We need 3,000 covers a year for the keyboard half of a rack drawer, 410 mm wide with its top at z = 16, to take 100 N from a technician's palms in a dry room. From the front middle, at the rack unit's bottom, the tray floor's top is at z = 3, with a support beam at y = 92 and five M3 posts, 12 mm high, welded under the cover and screwed to the floor at (−150, 60), (30, 60), (130, 60), (−60, 244) and (60, 244); slide screws enter the flanks at y = 45 and 320, z = 10.3, above carriers whose bends end at z = 3.5. Openings must pass keys over x −194 to 110.8, y 104 to 213.5 and x 117.8 to 194, y 104 to 199.3; a 79 × 76 touchpad at (−59, 50); 3 mm light pipes at y = 259, x = 141, 160.5 and 180; a front USB socket at x = −169, z = 8.4, screws 30 apart; hinge plates outside x = ±158 from y = 337; and cables up to z = 8 at y = 352.

So many openings leave a weak plate, so its edges do the stiffening. The deck is 1 mm DC01 steel with a flange on all four sides.

- **Front flange:** 13.8 mm deep, hiding the tray's edge. The USB opening and its two countersinks are in it.
- **Side flanges:** they end at z = 3.7, just clear of the carriers' bends, and take the slide screws.
- **Rear flange:** only 7 mm deep, so that its edge at z = 9 passes over the cables.
- **Rear corners:** cut away behind y = 336 and outside x = ±157.5 for the hinge plates.
- **Key openings:** 0.8 mm larger than the key field on each side. A 5.4 mm web remains between the two blocks.
- **Touchpad opening:** 0.3 mm of play all round. The strip between it and the keys is 15 mm wide, and the beam lies under it.

Turret punching and a brake suit 3,000 a year. The five posts, which the model leaves out, are stud-welded under the top after bending. It is then powder-coated, with the posts' ends masked so that they bond it to the tray.

The model, in CadQuery:

```python
"""Deck."""

import math

import cadquery as cq

T, R = 1.0, 1.0  # housings: thickness, inside bend radius
BRACKET_T, BRACKET_R = 1.5, 1.5
M3_CLEAR = 3.4
SINK_D, SINK_HOLE = 5.2, 3.8  # countersink for the flush screws
SIDE_X = 219.2  # from the middle to the rack brackets that hold the slides
SLIDE_W = 12.7
SLIDE_Z = 10.3
DECK_SCREWS_Y = (45, 320)
BASE_X = SIDE_X - SLIDE_W - BRACKET_T  # half the width over the deck
TRAY_Z = 2
DECK_Z = 16
DECK_L, NOTCH_X, NOTCH_Y, DECK_LIP = 352, 157.5, 336, 7
LAMPS = [(160.5 + 19.5 * i, 259) for i in (-1, 0, 1)]
PIPE_D = 3
USB_X, USB_Z, USB_SCREWS, USB_CUT = -169, 8.4, 30, (16.5, 7.2)  # USB 2.0 type A, for a 12 x 4.5 plug
PITCH = 19.05
KEYS_X = -194
KEYS_Y = 104
KEY_MARGIN = 0.8
NUMPAD_X, FUNCTION_ROW = -KEYS_X - 4 * PITCH, 0.75
TOUCH_AT = (-59, 50)
TOUCH_SIZE = (79, 76)


def patch(x, y):
    """A rectangle between two x and two y, as thick as the deck's top."""
    return (
        cq.Workplane("XY", origin=(sum(x) / 2, sum(y) / 2, DECK_Z - T))
        .rect(abs(x[1] - x[0]), abs(y[1] - y[0]))
        .extrude(T)
    )


def flange(start, end, out, up, height, t=T, r=R):
    """A square bend and its leg; start and end lie on the corner where the outer faces would meet."""
    start, end, out = cq.Vector(start), cq.Vector(end), cq.Vector(out)
    c = r + t  # centre of the bend, from both outer faces
    outer, inner = c - c * math.sqrt(0.5), c - r * math.sqrt(0.5)
    return (
        cq.Workplane(cq.Plane((start + end) * 0.5, out * -1, cq.Vector(up).cross(out)))
        .moveTo(c, 0)
        .threePointArc((outer, outer), (0, c))
        .lineTo(0, height)
        .lineTo(t, height)
        .lineTo(t, c)
        .threePointArc((inner, inner), (c, t))
        .close()
        .extrude((end - start).Length / 2, both=True)
    )


def key_openings():
    rear = KEYS_Y + 5 * PITCH + KEY_MARGIN
    return [((KEYS_X - KEY_MARGIN, KEYS_X + 16 * PITCH + KEY_MARGIN), (KEYS_Y - KEY_MARGIN, rear + FUNCTION_ROW * PITCH)),
            ((NUMPAD_X - KEY_MARGIN, KEY_MARGIN - KEYS_X), (KEYS_Y - KEY_MARGIN, rear))]


DECK_SINKS = [(USB_X + s * USB_SCREWS / 2, USB_Z) for s in (-1, 1)]

x, edge, down, skirt = BASE_X - R - T, R + T, (0, 0, -1), DECK_Z - TRAY_Z - 0.2

deck = patch((-x, x), (edge, NOTCH_Y)).union(patch((-NOTCH_X, NOTCH_X), (NOTCH_Y, DECK_L - edge)))
for opening in key_openings():
    deck = deck.cut(patch(*opening))
touchpad = (
    cq.Workplane("XY", origin=(*TOUCH_AT, DECK_Z - T))
    .rect(TOUCH_SIZE[0] + 0.6, TOUCH_SIZE[1] + 0.6)
    .extrude(T)
    .edges("|Z")
    .fillet(3.3)
)
lamps = cq.Workplane("XY", origin=(0, 0, DECK_Z - T)).pushPoints(LAMPS).circle(PIPE_D / 2).extrude(T)
deck = deck.cut(touchpad).cut(lamps)

deck = deck.union(flange((-x, 0, DECK_Z), (x, 0, DECK_Z), (0, -1, 0), down, skirt))
deck = deck.union(flange((-NOTCH_X, DECK_L, DECK_Z), (NOTCH_X, DECK_L, DECK_Z), (0, 1, 0), down, DECK_LIP))
for s in (-1, 1):
    deck = deck.union(
        flange((s * BASE_X, edge, DECK_Z), (s * BASE_X, NOTCH_Y, DECK_Z), (s, 0, 0), down, skirt - BRACKET_R)
    )

usb = cq.Workplane("XY", origin=(USB_X, 0, USB_Z)).box(USB_CUT[0], 2 * T, USB_CUT[1])
side_screws = (
    cq.Workplane("YZ")
    .pushPoints([(y, SLIDE_Z) for y in DECK_SCREWS_Y])
    .circle(M3_CLEAR / 2)
    .extrude(BASE_X + T, both=True)
)
deck = deck.cut(usb).cut(side_screws)

result = (
    deck.copyWorkplane(cq.Workplane("XZ"))
    .pushPoints(DECK_SINKS)
    .cskHole(SINK_HOLE, SINK_D, 90, depth=T)
)
```
